One of 36 equal coils in an eight-pole motor's stator has one side in a slot's inner half, centred 61 mm from the axis, and the other in the outer half of a slot 40° on, centred at 70 mm; the stack is 296 mm long, and the slots are 6.2 mm wide inside their liners and filled through a 2.8 mm mouth. Six coils in series, wound in one string of uncut wire, must give 49 V at 66.7 Hz from 3.65 mWb a pole, with a winding factor of 0.945, and carry 13.5 A at no more than 5 A/mm². Outside the stack the coil must keep between diameters of 110 and 158 mm and within 31 mm of the front end face, where a bearing retainer stands, and 35 mm of the rear one, with both tails at the rear; it runs at about 110 °C, and the yearly need is 108,000.

The voltage fixes the turns: 49 / (4.44 × 66.7 × 0.945 × 0.00365) = 48 in series, so eight a coil.

One 2 mm enamelled copper wire carries 13.5 / 3.14 = 4.3 A/mm². It is drawn 2.03 mm over the enamel, but common grade 1 wire is about 2.04 to 2.07 mm, and three of the thickest take 6.21 mm, more than the slot has. The wire must be ordered at no more than 2.06 mm over the enamel. It passes the mouth turn by turn.

The turns lie in a 3 × 3 bundle at a pitch of 2.06, which is 6.15 mm wide as drawn, and 6.18 mm with the thickest wire allowed, in the 6.2 mm slot. Eight places would do for the outer side. On the inner side each turn crosses over to the next place along a gentle 20 mm slope, which uses the ninth.

The ends form a diamond. A knuckle 25 to 27 mm beyond the stack steps the wires from the inner layer to the outer, so that neighbouring coils nest. The tails are drawn to 33 mm behind the stack, at radii of 68 and 60 mm, apart from each other. The wire isn't cut there: it runs on to the next coil, or at the string's ends to a joint.

The part in CadQuery (millimetres):

```python
"""Coil."""

import math
import cadquery as cq

STACK_L = 296
SLOTS = 36
SPAN = 4
SLOT_PITCH = 360 / SLOTS
INNER_LAYER = 61
OUTER_LAYER = 70
WIRE_D, ENAMEL, WIRE_PITCH = 2, 0.015, 2.06  # one enamelled wire, which passes the slot's mouth turn by turn
COIL_BEND_R, CROSSOVER_L, CROSSOVER_R = 6, 20, 20
BUNDLE = ((1, -1), (1, 0), (1, 1), (0, 1), (-1, 1), (-1, 0), (0, 0), (0, -1), (-1, -1))  # the places of the turns, outward and across; they lie in order
COIL_STRAIGHT, KNUCKLE = 5, ((59.5, 0, 25), (75, -2, 27))  # the knuckle's two corners, by radius, angle and height over the stack
COIL_ENDS, COIL_END_ANGLE, COIL_LEAD = (68, 60), -1, 33  # radii of a coil's start and finish


def polar(r, angle, z=0):
    return cq.Vector(r * math.cos(math.radians(angle)), r * math.sin(math.radians(angle)), z)


def coil_turn(outward, across):
    """The eight corners of the turn in that place of the bundle, each with its bend radius, from the rear end of the inner side on."""
    half = SPAN * SLOT_PITCH / 2
    end = [(INNER_LAYER, -half, COIL_STRAIGHT), *KNUCKLE, (OUTER_LAYER, half, COIL_STRAIGHT)]
    middle = [polar(r, a, STACK_L + h) for r, a, h in end] + [polar(r, a, -h) for r, a, h in reversed(end)]
    offset, corners = polar(outward * WIRE_PITCH, -half) + polar(across * WIRE_PITCH, 90 - half), []
    for last, here, following in zip(middle[-1:] + middle, middle, middle[1:] + middle):
        come, go = (here - last).normalized(), (following - here).normalized()
        inward = (go - come * go.dot(come)).normalized()
        corners.append((here + offset - come * (offset.dot(come + go) / come.dot(come + go)), round(COIL_BEND_R - offset.dot(inward), 1)))
        offset = offset - (come + go) * (offset.dot(go) / (1 + come.dot(go)))  # turns with the wire, square to it
    return corners


def coil_corners():
    """The wire of one diamond coil from start to finish; z = 0 is the stack's front face. In the inner side each turn crosses over into the next place."""
    turns, corners = [coil_turn(*place) for place in BUNDLE], []
    for k, (turn, following) in enumerate(zip(turns, turns[1:]), 1):
        z = STACK_L * (1 - k / len(turns))
        crossover = [(cq.Vector(p.x, p.y, z + side * CROSSOVER_L / 2), CROSSOVER_R) for side, (p, _) in ((-1, turn[-1]), (1, following[0]))]
        corners += turn[2:] + crossover + following[:2]
    start, finish = (polar(r, COIL_END_ANGLE, STACK_L + COIL_LEAD) for r in COIL_ENDS)
    return [(start, 0), *corners, (finish, 0)]


corners = coil_corners()
edges = []
at = corners[0][0]
for (last, _), (here, radius), (following, _) in zip(corners, corners[1:], corners[2:]):
    come, go = (here - last).normalized(), (following - here).normalized()
    setback = radius * math.tan(come.getAngle(go) / 2)
    bend = here - come * setback
    edges.append(cq.Edge.makeLine(at, bend))
    at = here + go * setback
    edges.append(cq.Edge.makeTangentArc(bend, come, at))
edges.append(cq.Edge.makeLine(at, corners[-1][0]))
path = cq.Wire.assembleEdges(edges)

result = (
    cq.Workplane(cq.Plane(origin=corners[0][0], normal=corners[1][0] - corners[0][0]))
    .circle(WIRE_D / 2 + ENAMEL)
    .sweep(path)
)
```
